- Hinged cover over an outdoor car-charging socket; opened by hand, 20 J knocks, -30 to 50 °C.
- Datum: socket axis; X toward the building wall, Y up, Z = 0 on the housing's skin, positive outward.
- Frame round it: opening X -38 to 64, Y -52 to 54.5, with an arched top rising 2.7 more. For the latch it is recessed further, to X -51.3 between Y ±19. The flap swings 100°; a slot in the skin, X 47 to 62.5, clears its hinge-side edge.
- Hinge: pin of 2.5 at X 50, Z 9, with a head of 4, fitted from above. The lugs leave two gaps of 11.4, centred at Y ±25.5.
- Seal: a rubber lip whose tip stands at Z 1.8, radius 34.2; it should bend about 1 mm. A fixed collar outside it has an inner radius of 35.9 at its narrowest.
- Latch: rocks on a 2 mm pin at X -42.2, Z 19. Its spring, 3.6 across, stands at X -38.7, Z 13 and presses with 3.5 N. At rest the latch's leg bears on the flap at X -45.5.
- 20,000 a year.

A knock in frost points to polycarbonate, moulded 2.5 mm thick. On every side but the hinge's, a skirt 2 mm deep stiffens the edge and stays about 0.5 mm inside the frame.

The sealing ring inside is 68.3 mm across at its root and reaches down to Z 0.8, so it bends the lip by 1 mm and passes freely inside the collar. Five ribs cross the ring and back the face where a blow would land.

Two knuckles 10.8 mm long fill the lugs' gaps with 0.3 mm at each end. Their bore is 2.72 mm, so the flap turns freely on the pin. A notch 0.6 mm deep in the skirt's edge above lets the pin's head pass.

On the side away from the hinge a bracket carries two lugs for the latch pin. A pocket 2 mm deep between them keeps the spring in place.

The model, in build123d:

```python
"""Flap."""

from contextlib import contextmanager
from functools import cache
from build123d import *

DRAFT = 1
RIB_DRAFT = 0.6
FRAME_FRONT = -38
FRAME_LOW = -52
FRAME_HIGH = 54.5
BROW_R = 40
BROW = 2.7
LATCH_SPRING = (0.45, 3.6, 9)
HINGE_X = 50
HINGE_Z = 9
HINGE_D = 2.5
PIN_PLAY = 0.22
PIN_HEAD = (1.6, 0.8)
KNUCKLES = (-25.5, 25.5)
FLAP_IN, FLAP_OUT, FLAP_REAR, FLAP_RING = 12.5, 15, 59.5, 34
LATCH_X = -42.2
LATCH_Z = 19
LATCH_PIN = 2
LATCH_FRONT = -47.5
LATCH_LUG = 11.5
LATCH_SPRING_AT = (-38.7, 0, 13)
UPRIGHT = Rot(-90, 0, 0)
CUT, KEEP, MIDDLE = Mode.SUBTRACT, Mode.INTERSECT, [(0, 0)]


@contextmanager
def pad(start, end, draft=DRAFT, mode=Mode.ADD, on=Location()):
    """A sketch at Z = start, extruded to Z = end and narrowing by its draft."""
    with BuildSketch(mode=Mode.PRIVATE) as outline:
        yield outline
    body = extrude(outline.sketch, abs(end - start), dir=(0, 0, 1), taper=draft, mode=Mode.PRIVATE)
    add(on * Pos(0, 0, start) * (body if end > start else body.mirror(Plane.XY)), mode=mode)


def span(x0, x1, y0, y1, r=0, mode=Mode.ADD):
    """A rectangle between limits, with corners of radius r."""
    with Locations(((x0 + x1) / 2, (y0 + y1) / 2)):
        return RectangleRounded(x1 - x0, y1 - y0, r, mode=mode) if r else Rectangle(x1 - x0, y1 - y0, mode=mode)


def rounds(places, d, start, end, draft=RIB_DRAFT, mode=Mode.ADD, on=Location()):
    """Round bosses."""
    with pad(start, end, draft, mode, on), Locations(*places):
        Circle(d / 2)


def holes(places, d, start, end, draft=0, on=Location()):
    rounds(places, d, start, end, draft, CUT, on)


def lugs(x, places, length, width, root, tip):
    """Round-ended lugs for a pin along Y."""
    with BuildPart(mode=Mode.PRIVATE) as lug:
        with pad(root, tip, RIB_DRAFT):
            Rectangle(width, length)
        fillet(lug.edges().filter_by(Axis.Y).group_by(Axis.Z)[-1 if tip > root else 0], width / 2 - 0.3)
    with Locations(*[(x, y) for y in places]):
        add(lug.part)


def flap_outline(grow, front, rear, r):
    """Outline of the opening, with its arched top."""
    span(front, rear, FRAME_LOW - grow, FRAME_HIGH + grow, r)
    with BuildSketch(mode=Mode.PRIVATE) as brow:
        with Locations((0, FRAME_HIGH + BROW - BROW_R)):
            Circle(BROW_R + grow)
        span(-25, 25, 30, 70, mode=KEEP)
    add(brow.sketch)


@cache
def make_flap():
    spring_x, _, spring_z = LATCH_SPRING_AT
    with BuildPart() as flap:
        with pad(FLAP_IN - 2, FLAP_OUT):
            flap_outline(-0.6, FRAME_FRONT + 0.6, FLAP_REAR, 3.5)
        fillet(flap.faces().sort_by(Axis.Z)[-1].edges(), 1.2)
        with pad(FLAP_IN - 2, FLAP_IN, mode=CUT):
            flap_outline(-2.4, FRAME_FRONT + 2.4, FLAP_REAR + 5, 2)
        rounds(MIDDLE, 2 * FLAP_RING + 0.3, FLAP_IN, 0.8)
        holes(MIDDLE, 2 * FLAP_RING - 2.8, 0.8, FLAP_IN, RIB_DRAFT)
        with pad(FLAP_IN, 6, RIB_DRAFT):
            for y in range(-16, 17, 8):
                with Locations((0, y)):
                    Rectangle(2 * ((FLAP_RING - 0.7) ** 2 - y ** 2) ** 0.5, 1.4)
        lugs(HINGE_X, KNUCKLES, 10.8, 6.2, FLAP_IN, HINGE_Z - 3.1)
        holes([(HINGE_X, -HINGE_Z)], HINGE_D + PIN_PLAY, -40, 40, on=UPRIGHT)
        holes([(HINGE_X, -HINGE_Z)], PIN_HEAD[0] * HINGE_D + PIN_PLAY, 45, 60, on=UPRIGHT)  # lets the pin's head past the skirt
        with pad(FLAP_IN - 1, FLAP_OUT):  # bracket under the latch
            span(LATCH_X, FRAME_FRONT + 2, -10, 10)
            with GridLocations(0, 2 * LATCH_LUG, 1, 2):
                span(LATCH_FRONT + 2, FRAME_FRONT + 2, -2.4, 2.4)
        lugs(LATCH_X, (-LATCH_LUG, LATCH_LUG), 4.4, 4.8, FLAP_OUT, LATCH_Z + 2.4)
        holes([(LATCH_X, -LATCH_Z)], LATCH_PIN + PIN_PLAY, -20, 20, on=UPRIGHT)
        holes([(spring_x, 0)], LATCH_SPRING[1] + 0.6, FLAP_OUT, spring_z, DRAFT)
    return flap.part


result = make_flap()
```
